Small planetary stage, 4:1, in the track drive of a window robot: please design the planets. The sun has 15 teeth and the fixed ring 45, both module 0.5 with a 20° pressure angle and moulded in acetal. Three planets share the load, each on a 3 mm acetal pin 7.5 mm from the axis. Measured along the pin from the carrier's face, the cap that keeps them on is at 5.8 mm, with a shallow groove round each pin, 0.35 deep, from radius 1.8 to 3.2.

The carrier delivers 0.6 N m at its peak, which puts 27 N on each pin and 13 N on each mesh. Planets turn on their pins at about 100 rpm. The gears are greased once for life. Six per robot, 360,000 a year.

Between a 15-tooth sun and a 45-tooth ring only 15 teeth fit, so what remains is material, width and play. All the mating parts are acetal. I mould the planets in PA6, because unlike plastics wear less on each other than acetal on acetal.

The gear is 5.4 mm wide, which uses the 5.8 mm available and leaves 0.4 mm so it can't bind. With a tooth form factor of 0.29, the root stress is 13 / (5.4 x 0.5 x 0.29) = 17 MPa at the peak, fair for PA6 even when damp.

The bore is 3.15 mm, a loose running fit on the pin, with a pressure of 27 / (3 x 5.4) = 1.7 MPa. Under the tooth roots 1.55 mm of wall remains. Each tooth is 0.05 mm thinner than nominal at the pitch circle, for backlash. Teeth and bore are straight, so the gear leaves a simple mould, and any gate mark on its end face can run in the cap's groove.

The part in CadQuery (millimetres):

```python
"""Planet gear, about its pin's axis. The carrier's face is z = 12.8, so the gear is drawn with 0.2 of play at each end."""

import math
import cadquery as cq

MODULE = 0.5
PLANET_TEETH = 15
BACKLASH = 0.05
PLANET_PIN = 3
PLANET_Z = (13, 18.4)


def polar(r, degrees):
    return r * math.cos(math.radians(degrees)), r * math.sin(math.radians(degrees))


def gear_outline(plane, teeth, thin=BACKLASH, tip=1.0, root=1.25):
    """Involute teeth, 20 degrees; thin is taken off each tooth at the pitch circle."""
    pitch = MODULE * teeth / 2
    base, outer, inner = pitch * math.cos(math.radians(20)), pitch + tip * MODULE, pitch - root * MODULE
    involute = lambda r: math.sqrt((r / base) ** 2 - 1) - math.acos(base / r)
    half = lambda r: math.degrees((math.pi * MODULE / 2 - thin) / (2 * pitch) + involute(pitch) - involute(r))
    middle = (2 * base + outer) / 3
    outline = plane.moveTo(*polar(inner, -half(base)))
    for k in range(teeth):
        a = 360 * k / teeth
        if k:
            outline = outline.lineTo(*polar(inner, a - half(base)))
        outline = (
            outline.lineTo(*polar(base, a - half(base)))
            .threePointArc(polar(middle, a - half(middle)), polar(outer, a - half(outer)))
            .lineTo(*polar(outer, a + half(outer)))
            .threePointArc(polar(middle, a + half(middle)), polar(base, a + half(base)))
            .lineTo(*polar(inner, a + half(base)))
        )
    return outline.close()


planet = (
    gear_outline(cq.Workplane("XY", origin=(0, 0, PLANET_Z[0])), PLANET_TEETH)
    .extrude(PLANET_Z[1] - PLANET_Z[0])
    .faces(">Z")
    .workplane(origin=(0, 0, PLANET_Z[1]))
    .hole(PLANET_PIN + 0.15)
)

result = planet
```
